A drone's speed controller hangs in a box on each arm, right under the propeller. Its lid has to close the box, carry the controller and get rid of its heat. We build 360 a year.

The box's top is 94 × 48 mm. Taking its centre as datum, M3 threads lie at ±43 mm along the arm and ±19 mm across it. At the end away from the motor, 47 mm from the centre, two lashing ears stand 5 mm above the box's top. The controller weighs 95 g. Its flat heat spreader, 64 × 28 mm, is bonded under the lid, 64 mm along the arm, in the middle. It carries 26 A all night and 85 A for seconds. The propeller's blades pass 20 mm above the box, so stay within 10 mm. Rain falls on it; the controller is potted, and a drain in the box lets out what seeps in.

Heat decides this part. Aluminium 6061-T6 takes it straight from the bonded spreader to the propeller's wash, so the underside stays flat and the fins stand outside.

It is milled in one set-up from 5 mm plate, taped down: a 2 mm lid with seven fins 3 mm high and 1.5 mm thick. The gaps of 3 mm let a stout cutter through. The finned field is 78 × 28.5 mm, so it covers the whole spreader and stops short of the four screws. A flat 30 mm long interrupts the fins in the middle. What remains adds 7 × 2 × 3 × 48 = 2,000 mm², nearly half of the plate's own area.

At 5 mm in all, it stays well below the blades. A lid as long as the box's top would meet the lashing ears with no gap, and could jam on them. So that end is cut back by 0.3 mm, which makes the lid 93.7 mm long: with errors of 0.1 mm on both lid and box, a gap of 0.1 mm is still left. The controller's temperature at 26 A is still to be tested.

The model, in CadQuery:

```python
"""Controller lid."""

import cadquery as cq

CLEAR = {3: 3.4, 4: 4.5, 5: 5.5, 6: 6.6, 8: 9}  # clearance holes, ISO 273 medium
POD_W = 48
POD_CORNER_R = 3
BOX_BACK = -150
BOX_FRONT = -56
BOX_L = BOX_FRONT - BOX_BACK
LID_SCREW_X = 43
LID_SCREW_Y = 19
LID_T, FIN_H, FIN_T, FIN_GAP, FINS = 2, 3, 1.5, 3, 7
PLAQUE_L = 30  # flat field between the fins
LID_GAP = 0.3  # between the lid's end and the lashing ears
LID_SCREWS = [(x, y) for x in (-LID_SCREW_X, LID_SCREW_X) for y in (-LID_SCREW_Y, LID_SCREW_Y)]

FIELD_L = 2 * LID_SCREW_X - 8  # the fins stop short of the screws

lid = (
    cq.Workplane("XY")
    .center(LID_GAP / 2, 0)
    .rect(BOX_L - LID_GAP, POD_W)
    .extrude(LID_T)
    .edges("|Z")
    .fillet(POD_CORNER_R)
    .faces(">Z")
    .workplane(origin=(0, 0, LID_T))
    .pushPoints(LID_SCREWS)
    .hole(CLEAR[3])
)

plaque = (
    cq.Workplane("XY")
    .workplane(offset=LID_T)
    .rect(PLAQUE_L, FINS * (FIN_T + FIN_GAP) - FIN_GAP)
    .extrude(FIN_H)
)

fins = (
    cq.Workplane("XY")
    .workplane(offset=LID_T)
    .rarray(1, FIN_T + FIN_GAP, 1, FINS)
    .rect(FIELD_L, FIN_T)
    .extrude(FIN_H)
    .union(plaque)
    .edges("|Z")
    .filter(lambda e: abs(abs(e.Center().x) - PLAQUE_L / 2) < 0.01)
    .fillet(FIN_GAP / 2 - 0.01)
)

result = lid.union(fins)
```
